A thumb-worked latch keeps a cable cutter shut in its pouch. Take the levers' pivot on the joint face as datum, X toward the handles. The latch turns on a 3 mm pin, 12 mm long, at (21.5, 6.7), centred at Z = 2.4 in a neck whose faces lie at Z = 0.2 and 4.8 and whose outer edge runs from (15.5, 12) to (32, 7.5). Locked, it must block the other lever's plate, which fills Z = 0 to −6 and ends on a line through (12.9, 5.4) at 84°; a spring presses that plate against it with 28 N. Released, it has swung 65° back, clear of the plate. It should click at both ends, where the neck has round seats, 2 mm in radius and 0.3 mm deep, the locked one at (15.8, 6.2); the released one is centred 0.5 mm beyond the neck's outer edge, which cuts it open. Expect greasy thumbs and 20,000 latches a year.

With only 28 N to hold, the latch can be plastic. I mould it in acetal, which slides on steel without grease and springs back after each click.

It is a saddle, 12 mm wide, with a 4.8 mm slot over the 4.6 mm neck. The rear cheek drops behind the plate and works as a strut. After rounding, its corner bears about 1.3 mm past the line to the pin, so the spring's push holds the latch in and the thumb must draw it out.

The click needs no extra piece. A pip inside the rear cheek stands 0.55 mm proud. Between the seats it spreads the cheeks by 0.35 mm, and in a seat it still presses lightly, so the latch doesn't rattle.

Two slides form the slot and meet at the pip, which would otherwise lock them in. The bridge's underside is higher behind the pip, which thins it there. The 3.2 mm eyes run freely on the pin.

The model, in FreeCAD:

```python
"""Latch. X and Y are the brief's; Z = 0 is the latch's middle, at the brief's Z = 2.4."""

import math

import FreeCAD as App
import Part
from FreeCAD import Vector


def spots(place, *points):
    """Points of a shifted and turned frame, in the frame outside it."""
    return [tuple(place.multVec(Vector(*point)))[:2] for point in points]


MOULD_DRAFT = 1
PIN_AT = (21.5, 6.7)
PIN_L = 12
EYE_D = 3.2  # runs on the pin's plain ends
CATCH_AT, CATCH_ANGLE = (12.9, 5.4), 84  # the rear cheek bears on the rear plate's back, with its corner past centre
CATCH = App.Placement(Vector(*CATCH_AT), App.Rotation(Vector(0, 0, 1), CATCH_ANGLE))
LATCH_W, LATCH_SLOT, LATCH_NOSE, LATCH_EDGE_R = PIN_L, 4.8, 13.4, 0.8
LATCH_OUTLINE = [*spots(CATCH, (0, 0), (LATCH_NOSE, 0)), (18, 18.8), (21.2, 17.4), (21.2, 10.6), (25.6, 9.3), (24.2, 2.4)]
LATCH_RADII = [1, 1.5, 8, 1.5, 0.8, 3.4, 1.5]
PIP_AT, PIP_R, PIP_H = (15.8, 6.2), 2, 0.55  # the detent: a pip inside the rear cheek, which springs aside for it
BRIDGE_FRONT, BRIDGE_BACK, BRIDGE_R = 13.6, 15.8, 0.5  # the underside of the bridge between the cheeks, before and behind the pip


def rounded(points, radii, z=0, inset=0):
    """A clockwise polygon with round corners, at height z and drawn in by inset."""
    arcs = []
    for i, (point, radius) in enumerate(zip(points, radii)):
        corner = Vector(*point)
        back = (Vector(*points[i - 1]) - corner).normalize()
        ahead = (Vector(*points[(i + 1) % len(points)]) - corner).normalize()
        middle = (back + ahead).normalize()
        half_angle = back.getAngle(ahead) / 2
        centre = corner + middle * (radius / math.sin(half_angle))
        tangent = radius / math.tan(half_angle)
        convex = back.cross(ahead).z > 0
        scale = (radius - inset if convex else radius + inset) / radius
        spokes = (corner + back * tangent - centre, middle * -radius, corner + ahead * tangent - centre)
        arcs.append([centre + spoke * scale + Vector(0, 0, z) for spoke in spokes])
    edges = []
    for i, arc in enumerate(arcs):
        edges.append(Part.Arc(*arc).toShape())
        edges.append(Part.LineSegment(arc[2], arcs[(i + 1) % len(arcs)][0]).toShape())
    return Part.Wire(edges)


def drafted(points, radii, height, draft):
    """A rounded polygon drawn up or down from Z = 0, narrowing by the draft angle."""
    inset = abs(height) * math.tan(math.radians(draft))
    return Part.makeLoft([rounded(points, radii), rounded(points, radii, height, inset)], True, True)


def latch_blank():
    half = drafted(LATCH_OUTLINE, LATCH_RADII, LATCH_W / 2, MOULD_DRAFT)
    top = max(half.Faces, key=lambda face: face.CenterOfMass.z)
    half = half.makeFillet(LATCH_EDGE_R, top.Edges)
    eye = Part.makeCylinder(EYE_D / 2, LATCH_W, Vector(*PIN_AT, -LATCH_W / 2))
    return half.fuse(half.mirror(Vector(0, 0, 0), Vector(0, 0, 1))).cut(eye)


def latch_slot(way):
    """The room between the cheeks, drawn out from the pip to the front (-1) or to the back (1)."""
    top = BRIDGE_BACK if way > 0 else BRIDGE_FRONT
    x, y = BRIDGE_BACK / 2, LATCH_SLOT / 2
    slot = drafted([(-x, -y), (-x, y), (x, y), (x, -y)], [BRIDGE_R] * 4, way * LATCH_W, -MOULD_DRAFT / 2)
    # the profile stands in the YZ plane
    slot.Placement = App.Placement(Vector(PIP_AT[0], top - BRIDGE_BACK / 2, 0), App.Rotation(Vector(1, 1, 1), 120))
    return slot


pip = Part.makeSphere(PIP_R, Vector(*PIP_AT, PIP_H - PIP_R - LATCH_SLOT / 2), Vector(0, -1, 0))
room = latch_slot(-1).fuse(latch_slot(1)).cut(pip)
result = latch_blank().cut(room).removeSplitter()
Part.show(result)
```
